A square leg, 100 mm wide, slides up and down in a plastic liner on a seabed crawler. The leg has two wings flush with its inboard face, 20 mm thick and reaching 95 mm to each side of its centre. A pin across the leg, level with its centre, stands out up to 11 mm from its sides and passes your part as the leg slides. The liner wraps the wings with 0.4 mm of play and is 9.6 mm thick, lying in a slot in a 40 mm stack of aluminium shelves, open outboard. Your part closes the top of the stack and keeps the liner from riding out. Friction drags the liner upward with up to 7.7 kN. Four M8 bolts pass at ±126 mm, 40 mm inboard of the leg's centre, and at ±88 mm, level with it. A post stands 82 mm inboard. Eight a year, in sea water and sand.

The plate must overlap the liner but never touch the leg. Its opening follows the wings at a distance of 3 mm, so it covers 7 mm of the 9.6 mm liner. The mouth is 132 mm wide and lets the leg's body through with 16 mm a side, and the ends of its pin with at least 5 mm.

It is laser cut from 6 mm stainless 316, which needs no paint next to moving parts and sand. Suppose all the drag lands on the two short lips outboard of the wings, 64 mm together. The shelf cannot hold the plate down, so each lip's 3.85 kN bends it about the line through that side's two bolts, some 20 mm away. Less the holes, that line crosses 82 mm of plate, which makes some 160 MPa in bending. 316 yields at 205 MPa or more, so the plate holds, with about a quarter in hand. Its outer corners pry against the shelf, some 42 mm beyond the bolts, and add 1.9 kN a side. The M8 bolts then hold about 2.9 kN each on average. The inboard edge stops 76 mm from the leg's centre and clears the post by 6 mm.

CAD program (CadQuery, mm):

```python
"""Gib plate."""

import cadquery as cq


def grid(xs, ys):
    return [(x, y) for x in xs for y in ys]


def both(size, middle=0):
    return middle - size, middle + size


CLEAR = {3: 3.4, 6: 6.6, 8: 9, 10: 11, 12: 13.5, 16: 17.5, 20: 22}
PLATE = 20
LEG = 100
GUIDE_PLATES = (6, 10)
WING_X = 95
GIB_MOUTH, GIB_X, GIB_Y, GIB_BOLTS = 66, 140, 18, grid(both(126), [-40]) + grid(both(88), [0])


def gib_slot(off, radius, thickness, mouth=GIB_MOUTH):
    """The slot that lies this far off the wings and the leg's back, with its mouth open to +Y."""
    middle = (PLATE - LEG) / 2
    wings = (
        cq.Workplane("XY", origin=(0, middle, 0))
        .rect(2 * (WING_X + off), PLATE + 2 * off)
        .extrude(thickness, both=True)
        .edges("|Z")
        .fillet(radius)
    )
    opening = (
        cq.Workplane("XY", origin=(0, (middle + GIB_Y) / 2, 0))
        .rect(2 * mouth, GIB_Y - middle)
        .extrude(thickness, both=True)
    )
    return wings.union(opening)


def gib_plate(thickness, hole):
    bottom = -76
    body = (
        cq.Workplane("XY", origin=(0, (GIB_Y + bottom) / 2, 0))
        .box(2 * GIB_X, GIB_Y - bottom, thickness)
        .edges("|Z and <Y")
        .fillet(16)
        .edges("|Z and >Y")
        .fillet(20)
        .cut(gib_slot(3, 3, thickness))
    )
    # lips of the mouth
    body = (
        body.edges("|Z")
        .filter(lambda e: abs(e.Center().y - GIB_Y) < 0.01 and abs(abs(e.Center().x) - GIB_MOUTH) < 0.01)
        .fillet(5)
    )
    bolts = cq.Workplane("XY").pushPoints(GIB_BOLTS).circle(hole / 2).extrude(thickness, both=True)
    return body.cut(bolts)


result = gib_plate(GUIDE_PLATES[0], CLEAR[8])
```
